- Buoyancy block in a tapering bow, above a cross tunnel. The same piece must also serve below it.
- Datum: hull axis; stations from the nose. The block has stations 978 to 1,106 mm.
- Tunnel: 254 mm outside, across the hull at station 1,100. Its motor cable leaves at the top, on the centreline.
- Shell: inside radius about 437 mm at the front and 459 mm at the back.
- Two bars, 50.8 mm square, run lengthwise, centred 157.2 mm out and 157.2 mm up. Their outer faces have M8 threads at station 1,042.
- Cable ducts: 64 mm across, 173 mm out and 278 mm up. The motor cable must reach one. Cables from the nose run through both.
- A light's stem, 48 mm across, enters 20 mm through the shell at the top, at station 1,010. At the keel an echosounder's stem of the same size enters at station 1,020.
- Two M5 shell screws need a hold at station 1,054, 40° from the top.
- Removable, so that the tunnel can come out. Seawater to 1,000 m. Twelve a year.

The block must float at 10.1 MPa, so it is syntactic foam: glass microspheres in epoxy, which the pressure does not crush. It is routed from flat slab. Instead of a curved flank it has three steps, 56, 56 and 16 mm thick, each cut to lie at least 2 mm inside the shell. This gives away a little foam but needs only flat outlines.

The underside is flat, 0.5 mm above the tunnel. Because the tunnel must come out, the block is screwed on, not bonded. On each side a 79.5 mm thickness of foam bears on the bar's outer face through a 0.5 mm shim, and an M8 screw passes through both.

A wide slot leads the motor cable up from the tunnel and across to one duct. A 60 mm notch at the top clears the light.

The block must also lift off its cables. Closed duct holes would hold those from the nose, and foam under the motor cable's way across would catch that one, so all of them would first have to be unplugged and drawn out. The slot over each bar therefore runs up to 278 mm above the axis, into the duct, and the motor cable's slot is open downward all the way from the middle to its duct. The foam that bears on the bar still reaches under the outer 22 mm of each duct, so the cables must be tied together in the inner 42 mm, where the slot passes them. That costs 2.6 litres of foam, about 1 kg of lift.

The bars measure 365.1 mm across, and a block cut to the same size could not be counted on to slide over them. Its bearing faces are 366.1 mm apart, which gives 0.5 mm of play on each side. The shim that fills it is slotted to pass the screw, and is slid in along the bar from the after end, before the next block goes on.

M5 threads would tear out of foam, so two 12.2 mm holes take potted metal inserts, 35 mm long, which stand out of the foam up to the shell.

CAD program (build123d, mm):

```python
"""Side tunnel foam A. Over the tunnel; turned over, it serves under it.

The z axis is the hull's axis and points forward from the after face, station 1,106; y is up and x to port.
"""

import math
from build123d import *

LENGTH = 8900
HULL_R = 500
SKIN = 4.76
BOW, TAIL = (1580, 3150), (1220, 1930)  # ogives: length and radius
OGIVE_BAND, OFFSETS = 20, 26  # the parallel band at their joint; stations in their table of offsets
BELLY_SCREWS = (25, 72)
FOAM_SCREWS = {BOW: {206: BELLY_SCREWS, 634: BELLY_SCREWS, **dict.fromkeys((834, 1054, 1192, 1462), (40,))}, TAIL: {916: BELLY_SCREWS}}  # from the tip, and from keel and top alike
POTTED, POTTED_GAP = (12, 35), 0.2  # their inserts stand out of the foam, up to the shell
TUNNEL_R = 127
DUCT = (173, 278)
DUCT_D = 64
BAR = 50.8
TUNNEL_SHIM = (25, BAR, SKIN)  # a tunnel slides in with this play on each side; its shims are then filed to fit
BAR_IN = TUNNEL_R + TUNNEL_SHIM[2]
BAR_AT, BAR_OUT = BAR_IN + BAR / 2, BAR_IN + BAR
FOAM_GAP = 2
FOAM_REACH = 112
SIDE_TUNNEL_FOAM = (978, 1106, 1234)
TIE_GRIP, TIE_PLAY = 80, 0.5  # foam and shim under a tie screw; the shim fills the play beside the bar
METRIC = {3: (0.5, 3.4, 5.5, 2.5, 6.5), 4: (0.7, 4.5, 7, 3, 8), 5: (0.8, 5.5, 8.5, 4, 10), 6: (1, 6.6, 10, 5, 11), 8: (1.25, 9, 13, 6, 15), 10: (1.5, 11, 16, 8, 18), 12: (1.75, 13.5, 18, 10, 20), 16: (2, 17.5, 24, 14, 26)}
SUNK_HEAD = 2.24
CUT = Mode.SUBTRACT


def sin(angle):
    return math.sin(math.radians(angle))


def cos(angle):
    return math.cos(math.radians(angle))


def aim(at, out, across=None):
    return Location(Plane(at, x_dir=across, z_dir=out))


def way(angle):
    """Outward from the hull's axis."""
    return Vector(-sin(angle), 0, -cos(angle))


def facing_fore(y, z=0):
    return aim((0, y, z), (0, -1, 0), (1, 0, 0))


def pairs(values):
    return [side * v for v in values for side in (1, -1)]


def mirrored(*points):
    return [(side * x, y) for x, y in points for side in (1, -1)]


def turn(points, axis=Axis.Z, mode=Mode.ADD):
    """Revolves an outline of (radius, length) points."""
    with BuildSketch(Plane.XZ if axis == Axis.Z else Plane.XY) as outline:
        Polygon(*points, align=None)
    return revolve(outline.sketch, axis, mode=mode)


def bore(places, outline):
    tool = Solid.revolve(Face(Wire.make_polygon([(r, 0, z) for r, z in outline])), 360, Axis.Z)
    if places:
        with Locations(*places):
            add(tool, mode=CUT)


def drill(places, d, depth, blind=False):
    """A blind hole ends in the drill's point."""
    end = depth if blind else depth + 1.5
    bore(places, [(0, 1.5), (d / 2, 1.5), (d / 2, -end), (0, -end - 0.3 * d * blind)])


def clear(places, size, depth, sunk=False, seat=0):
    """A screw's clearance hole: plain, countersunk, or counterbored to the depth of seat."""
    d, head = METRIC[size][1], SUNK_HEAD * size
    mouth = [(head / 2 + 1, 1), (d / 2, (d - head) / 2)] if sunk else [(METRIC[size][4] / 2, 1), (METRIC[size][4] / 2, -seat), (d / 2, -seat)] if seat else [(d / 2, 1)]
    bore(places, [(0, 1), *mouth, (d / 2, -depth - 1), (0, -depth - 1)])


def tip_ball(form):
    """The radius of the ball that blunts the ogive, and the lean where the two meet."""
    length, radius = form
    tip = (radius**2 - length**2 - (radius - HULL_R) ** 2) / (2 * (radius - length))
    return tip, math.degrees(math.asin((length - tip) / (radius - tip)))


def meridian(form, inset=0, band=OGIVE_BAND):
    """The table of offsets (radius, length) from the ball to the joint; straight between stations."""
    length, radius = form
    leans = [tip_ball(form)[1] * (1 - k / OFFSETS) for k in range(OFFSETS + 1)]
    return [(HULL_R - radius + (radius - inset) * cos(t), length - (radius - inset) * sin(t)) for t in leans] + [(HULL_R - inset, length + band)]


def offset_at(form, y, inset=0):
    """The radius there, and the lean of the surface."""
    rows = meridian(form, inset)
    (r0, y0), (r1, y1) = next((pair for pair in zip(rows, rows[1:]) if y <= pair[1][1]), rows[-2:])
    return r0 + (r1 - r0) * (y - y0) / (y1 - y0), math.degrees(math.atan2(r1 - r0, y1 - y0))


def on_ogive(form, y, angle, inset=0):
    r, lean = offset_at(form, y)
    return aim(way(angle) * r + Vector(0, y, 0), way(angle) * cos(lean) - Vector(0, sin(lean), 0)) * Pos(0, 0, -inset)


def foam_screws(form, side, front=0, back=LENGTH, inset=0):
    """Into the foam's inserts, over the axis or under it."""
    return [on_ogive(form, y, a, inset) for y, angles in FOAM_SCREWS[form].items() if front < y < back for a in pairs([180 - low if side > 0 else low for low in angles])]


def bar_ends():
    return mirrored((BAR_AT, BAR_AT), (BAR_AT, -BAR_AT))


FOAM_CORNER = 10  # the router's cutter


def notch(x0, x1, y0, y1):
    with Locations(((x0 + x1) / 2, (y0 + y1) / 2)):
        RectangleRounded(abs(x1 - x0), abs(y1 - y0), FOAM_CORNER, mode=CUT)


def foam_inserts(form, narrow, wide, half):
    """In the axes of a block, which lies toward half."""
    places = [facing_fore(wide).inverse() * p for side in (1, -1) for p in foam_screws(form, side, narrow, wide, SKIN + POTTED_GAP)]
    return [p for p in places if p.position.dot(Vector(half)) > 0]


def tie_screws(narrow, wide, half):
    """They hold a block against the outer faces of two bow bars."""
    return [aim((x + math.copysign(BAR / 2 + TIE_GRIP, x), y, (wide - narrow) / 2), (x, 0, 0)) for x, y in bar_ends() if Vector(x, y).dot(Vector(half)) > 0]


OVER = (0, 1)


def stepped_foam(form, narrow, wide, outline, half, steps=4, tied=False):
    """The outline, cut back in steps to lie inside an ogive between two lengths; its wide face is on z = 0."""
    levels = [wide - narrow - FOAM_REACH * k / steps for k in range(steps + 1)] + [0]
    corners = [(int(offset_at(form, wide - top, SKIN)[0] - FOAM_GAP), z) for top, foot in zip(levels, levels[1:]) for z in (top, foot)]
    with BuildPart() as block:
        extrude(outline, wide - narrow, dir=(0, 0, 1))
        turn([(0, 0), *corners[::-1], (0, wide - narrow)], mode=Mode.INTERSECT)
        drill(foam_inserts(form, narrow, wide, half), POTTED[0] + 0.2, POTTED[1] + 0.2, blind=True)
        if tied:
            clear(tie_screws(narrow, wide, half), 8, TIE_GRIP)
    return block.part


k = 0

narrow, wide = SIDE_TUNNEL_FOAM[k:k + 2]
with BuildSketch() as outline:
    with Locations((0, TUNNEL_R + 0.5)):
        Rectangle(2 * HULL_R, HULL_R, align=(Align.CENTER, Align.MIN))
    for side in (1, -1):
        notch(side * (BAR_IN - 4), side * (BAR_OUT + TIE_PLAY), 0, DUCT[1])  # up into the duct, so that the block lifts off the cables
        notch(side * (BAR_OUT + TIE_GRIP), side * 600, 0, BAR_AT + 20)
    with Locations(*mirrored(DUCT)):
        Circle(DUCT_D / 2, mode=CUT)
    notch(-DUCT[0], 16, 0, DUCT[1] + 16)  # for the motor cable, open downward from the middle to its duct
    if k == 0:
        notch(-30, 30, offset_at(BOW, narrow, SKIN)[0] - 32, 600)

result = stepped_foam(BOW, narrow, wide, outline.sketch, OVER, 2, tied=True)
```
